In each of a robot's three wrist gearboxes, a pinion shaft runs in a preloaded pair of tapered roller bearings, 35 mm outside. This part holds the outer rings in their bore.

- The bore is in an aluminium casting. Its mouth is threaded M36 x 1.5, 9.5 mm deep, and the bearings leave the first 8 mm free. The thread's crests are bored to 35 mm, so that the bearings pass.
- Peak thrust from the gear is 5.9 kN, in both directions. The rings must never lift.
- A gear's hub, 20 mm across, turns through the middle.
- The bearing's cage turns inside a 28 mm circle right beside the part and must not be touched.
- A tool can reach it only along the axis, down a 37 mm bore.
- A brass-tipped M5 screw comes in from the side at mid-length and locks it.
- Oil bath; 4,500 a year.

A spanner has no room outside the thread, so the drive has to be inside. I make a threaded ring with a hexagon through it, 24 mm across flats, which also gives the 20 mm hub 2 mm of clearance. A hexagon key, bored hollow to pass over the pinion's shaft, turns it.

It is turned and threaded from C45, then broached, and blackened. The ring is 8 mm long and fills the room before the bearings. At the hexagon's corners about 3 mm of steel remains under the thread.

80 N m on the key gives about 80/(0.2 x 0.036) = 11 kN of clamping, nearly twice the peak thrust, so the rings stay seated. The casting's shortened crests leave 0.5 mm of flank over four and a half turns, about 250 mm2, so the clamping puts 44 MPa on the aluminium, which it bears easily. On the bearing's side a 28.5 mm recess, 1 mm deep, clears the cage, and the rim outside it presses on the outer ring. The outside keeps its full thread at mid-length for the locking screw's soft tip.

The part in build123d (millimetres):

```python
"""Bearing nut."""

import math
from functools import cache
from build123d import *

WAYS = {"+X": (1, 0, 0), "-X": (-1, 0, 0), "+Y": (0, 1, 0), "-Y": (0, -1, 0), "+Z": (0, 0, 1), "-Z": (0, 0, -1)}
LEAD_IN = 0.5


def point(axis, level, u, v):
    """A point at level along the axis; u and v are the other two coordinates, in the order x, y, z."""
    return {"X": (level, u, v), "Y": (u, level, v), "Z": (u, v, level)}[axis[-1]]


def on(axis, level, places):
    return [point(axis, level, *p) for p in places]


def polar(radius, angle, centre=(0, 0)):
    return centre[0] + radius * math.cos(math.radians(angle)), centre[1] + radius * math.sin(math.radians(angle))


def circle(d, count, first=0, centre=(0, 0), without=()):
    return [polar(d / 2, first + 360 * k / count, centre) for k in range(count) if k not in without]


def heading(a, b):
    return math.degrees(math.atan2(b[1] - a[1], b[0] - a[0]))


NUT_D = 36
NUT_H = 8
NUT_AF = 24
SUB = Mode.SUBTRACT


def outline(axis, level, corners, r=0):
    """A sketch square to the axis; with r, each corner that turns by more than 5 degrees is rounded."""
    face = Face(Wire.make_polygon(on(axis, level, corners)))
    sharp = [p for a, p, b in zip(corners[-1:] + corners, corners, corners[1:] + corners[:1]) if 5 < (heading(a, p) - heading(p, b)) % 360 < 355]
    return face.fillet_2d(r, [face.vertices().sort_by_distance(p)[0] for p in on(axis, level, sharp)]) if r else face


def hexagon(across):
    return circle(across / math.cos(math.pi / 6), 6)


def prism(axis, span, corners, r=0, mode=Mode.ADD):
    extrude(outline(axis, span[0], corners, r), span[1] - span[0], dir=WAYS["+" + axis], mode=mode)


def turned(profile, axis="Z", centre=(0, 0), mode=Mode.ADD):
    """Revolves corners (diameter, level) or (diameter, level, fillet) about the axis."""
    corners = [Vector(point(axis, p[1], centre[0] + p[0] / 2, centre[1])) for p in profile]
    face = Face(Wire.make_polygon(corners))
    for corner, p in zip(corners, profile):
        if len(p) > 2:
            face = face.fillet_2d(p[2], [face.vertices().sort_by_distance(corner)[0]])
    revolve(face, Axis(point(axis, 0, *centre), WAYS["+" + axis]), mode=mode)


def steps(start, *lengths, bore=False):
    """The corners of a stepped shaft or bore, from (diameter, end) pairs, with a lead-in on each standing edge."""
    s, corners = 1 if bore else -1, []
    for k, (d, end) in enumerate(lengths):
        first, last = (not 0 <= j < len(lengths) or s * (lengths[j][0] - d) > 3 * LEAD_IN for j in (k - 1, k + 1))
        corners += [(d + 2 * s * LEAD_IN, start), (d, start + LEAD_IN)] if first else [(d, start)]
        corners += [(d, end - LEAD_IN), (d + 2 * s * LEAD_IN, end)] if last else [(d, end)]
        start = end
    return corners


def sleeve(outside, inside=None):
    turned(outside + (inside[::-1] if inside else [(0, outside[-1][1]), (0, outside[0][1])]))


BEARING_NUT = ([(NUT_D - 2, 0), (NUT_D, 0.6), (NUT_D, NUT_H - 0.6), (NUT_D - 2, NUT_H)],
               steps(0, (NUT_AF, NUT_H - 1), (28.5, NUT_H), bore=True))  # the recess clears the bearing's cage


@cache
def make_bearing_nut():
    with BuildPart() as nut:
        sleeve(*BEARING_NUT)
        prism("Z", (0, NUT_H), hexagon(NUT_AF + 0.2), mode=SUB)
    return nut.part


result = make_bearing_nut()
```
